The motor and switch cables of a small plasma tube cutter end in a junction box on its steel foot. This part is the lower half. It carries a circuit board and the plug sockets.

- Board: 38 x 90 x 1.6 mm, with holes on 28 x 80 mm. It stands on 5 mm hexagon standoffs whose M3 studs, 6 mm long, screw into tapped holes in the foot on the same pattern.
- Four panel sockets with 16 mm threads, 19 mm flanges and nuts 19 mm across flats, all facing the back of the machine. They reach 9 mm into the box.
- A separate lid closes the top and both ends. Inside it is 100 mm long, and its roof is 42.6 mm above the foot. Its bends have a 1.5 mm inside radius.
- Between the frame and the back edge of the foot there are 68 mm.
- Sparks and dust fall nearby; the torch's start spark causes interference.
- 30 a year.

With the lid closing the top and ends, a floor and two walls are enough: a channel with two bends. I laser cut it from 1.5 mm DC01 sheet and bend it to a 1.5 mm inside radius. Steel stands the sparks and screens the board.

It is 46 mm wide, so the 38 mm board has 2.5 mm each side and stays off the bends. The length of 99.4 mm leaves the lid 0.3 mm at each end, and the 42 mm walls stop 0.6 mm under its roof. Left square, the walls' four upper corners would touch the inside of the lid's bends, with nothing left for paint or bending error. So I cut these corners off by 2 mm at 45 degrees, and the lid has at least 0.3 mm there too.

Four 3.4 mm holes in the floor let the standoffs' studs through to the foot. The same four standoffs clamp the tray and carry the board, so the tray needs no screws of its own.

The sockets sit in 16.2 mm holes in the back wall at 24 mm pitch, which leaves 2 mm between the nuts' corners. At 28 mm up, the nuts clear the board by about 9 mm.

CAD program (CadQuery, mm):

```python
"""Box tray."""

import cadquery as cq


def corners(width, height, x=0, y=0):
    return [(x + a * width / 2, y + b * height / 2) for a, b in ((-1, -1), (1, -1), (1, 1), (-1, 1))]


CLEAR = {3: 3.4, 4: 4.5, 5: 5.5, 6: 6.6, 8: 9.0}
SHEET, BEND_R = 1.5, 1.5
BOX_DEEP = 46
BOX_LENGTH = 100
BOX_HIGH = 42
TRAY_LENGTH = BOX_LENGTH - 0.6
CORNER_CUT = 2  # keeps the walls clear of the lid's bends
PORT_Z, PORT_PITCH, SOCKET_HOLE = 28, 24, 16.2  # GX16
PORTS = [(k - 1.5) * PORT_PITCH for k in range(4)]
BOARD_HOLES = corners(28, 80)


def bent_block(width, radius):
    """A block as long as the tray, its two long bottom edges rounded."""
    return (
        cq.Workplane("XY")
        .box(width, TRAY_LENGTH, BOX_HIGH, centered=(True, True, False))
        .edges("|Y and <Z")
        .fillet(radius)
    )


outside = bent_block(BOX_DEEP, BEND_R + SHEET)
inside = bent_block(BOX_DEEP - 2 * SHEET, BEND_R).translate((0, 0, SHEET))
part = outside.cut(inside).edges("|X and >Z").chamfer(CORNER_CUT)

board_holes = cq.Workplane("XY").pushPoints(BOARD_HOLES).circle(CLEAR[3] / 2).extrude(2 * SHEET)
port_holes = (
    cq.Workplane("YZ", origin=(-BOX_DEEP / 2, 0, 0))
    .pushPoints([(y, PORT_Z) for y in PORTS])
    .circle(SOCKET_HOLE / 2)
    .extrude(2 * SHEET)
)

result = part.cut(board_holes).cut(port_holes)
```
